Please design the fixed axle for the belt idler of a small tracked washing robot. We need 600 a year.

Datum: the outer face of the inner side plate, measured outward.
- The inner plate is 4 mm thick with a slot 12 mm wide; a wall closes the back of the slot's last 9 mm, at the end the belt pulls toward.
- The outer plate's inner face is at 102 mm. An M8 screw comes through its slot, and a jack screw pushes that screw's head, 111 mm from the datum, to move the axle's outer end as the belt is tensioned.
- Two ball bearings, bore 15, width 9, inner ring 20.4 mm outside, sit at 15.5 to 24.5 and 87.5 to 96.5 mm. They must not creep along the axle.
- An M5 stud, 6 mm from the datum and parallel to the slots, draws the axle along to tension the belt.

The belt pulls with up to 1,000 N, shared by both bearings. The axle stands still and lives in gritty wash water.

Everything is round about one axis, so I turn it from 7075-T6 bar, whose threads are stronger than those of softer grades, and anodise it.

A 19 mm middle gives both bearings a shoulder and stays under their 20.4 mm inner rings. The journals are 15.01 mm, a light press. A 12 mm groove outside each bearing takes an E-clip.

The inner end is an 11.6 mm spigot. It slides in the 12 mm slot and ends 0.5 mm short of the wall, which it passes when the belt is slackened. The M5 cross hole goes right through at 6 mm, so the stud pulls on the axle's centre line. The outer end has an M8 thread 14 mm deep; its flat face is clamped to the plate once the belt is tight.

The outer groove is the section to check, as the M8 thread leaves it a wall of only 2 mm. While the jack screw holds the belt, 476 N x 14.5 mm gives 51 MPa there. Clamping adds 255 MPa at the very most, if all of the M8 screw's 16 kN crossed the groove's 63 mm². That makes 306 MPa, and 7075-T6 yields at about 500, so it holds. The inner groove has 524 N x 9.5 mm on 12 mm diameter, or 29 MPa, which is low.

The part in CadQuery (millimetres):

```python
"""Idler axle."""

import cadquery as cq

PITCH = {3: 0.5, 4: 0.7, 5: 0.8, 6: 1.0, 8: 1.25}
TAP_DRILL = {3: 2.5, 4: 3.3, 5: 4.2, 6: 5.0, 8: 6.8}
POINT = 0.3  # length of a drill's point for each millimetre of its diameter
LEAD = 0.5  # lead-in chamfer of seats and shaft ends
PRESS = 0.01
B6002 = (15, 32, 9, 20.4)
CLIP_12 = (12, 23, 1.3)
CLIP_PLAY = 0.05
TUB_HALF = 220
BELT_X = 280
PULLEY_WIDTH = 81
PULLEY_X = BELT_X - PULLEY_WIDTH / 2
INNER_PLATE, TRACK_GAP = 4, 102
INNER_FACE = TUB_HALF + INNER_PLATE
AXLE_TAP = 14
JOURNAL_D, SHOULDER_D, SPIGOT_D, SPIGOT_IN = B6002[0] + PRESS, 19, 11.6, 3.5
TAKE_UP_BLOCK = (12, 12, 32)
TAKE_UP_X = INNER_FACE + TAKE_UP_BLOCK[0] / 2


def turned(*profile):
    """A half section of (radius, z) points, revolved about z."""
    return cq.Workplane("XZ").polyline(profile).close().revolve(360, (0, 0), (0, 1))


def drill_depth(size, thread):
    return thread + 3 * PITCH[size]


def tapped(size, thread):
    """A blind tapped hole down from the origin."""
    drill, depth = TAP_DRILL[size], drill_depth(size, thread)
    return turned(
        (0, 0),
        (size / 2, 0),
        (size / 2, -thread),
        (drill / 2, -thread),
        (drill / 2, -depth),
        (0, -depth - POINT * drill),
    )


def clip_groove(size, z, way=1):
    """The groove for an E-clip that lies against a face at z."""
    return (
        cq.Workplane("XY", origin=(0, 0, z))
        .circle(size[1] / 2)
        .circle(size[0] / 2)
        .extrude(way * (size[2] + CLIP_PLAY))
    )


AXLE_PLAY = 0.1
IDLER_SHOULDERS = [PULLEY_X - INNER_FACE + z for z in (B6002[2], PULLEY_WIDTH - B6002[2])]


def make_idler_axle():
    spigot, journal, shoulder = SPIGOT_D / 2, JOURNAL_D / 2, SHOULDER_D / 2
    axle = turned(
        (0, -SPIGOT_IN),
        (spigot - LEAD, -SPIGOT_IN),
        (spigot, -SPIGOT_IN + LEAD),
        (spigot, AXLE_PLAY),
        (journal - LEAD, AXLE_PLAY),
        (journal, AXLE_PLAY + LEAD),
        (journal, IDLER_SHOULDERS[0]),
        (shoulder, IDLER_SHOULDERS[0]),
        (shoulder, IDLER_SHOULDERS[1]),
        (journal, IDLER_SHOULDERS[1]),
        (journal, TRACK_GAP - LEAD),
        (journal - LEAD, TRACK_GAP),
        (0, TRACK_GAP),
    )
    for z, way in zip(IDLER_SHOULDERS, (-1, 1)):
        axle = axle.cut(clip_groove(CLIP_12, z + way * B6002[2], way))
    cross_hole = (
        cq.Workplane("YZ", origin=(0, 0, TAKE_UP_X - INNER_FACE))
        .circle(5 / 2)
        .extrude(SHOULDER_D, both=True)
    )
    return axle.cut(cross_hole).cut(tapped(8, AXLE_TAP).translate((0, 0, TRACK_GAP)))


result = make_idler_axle()
```
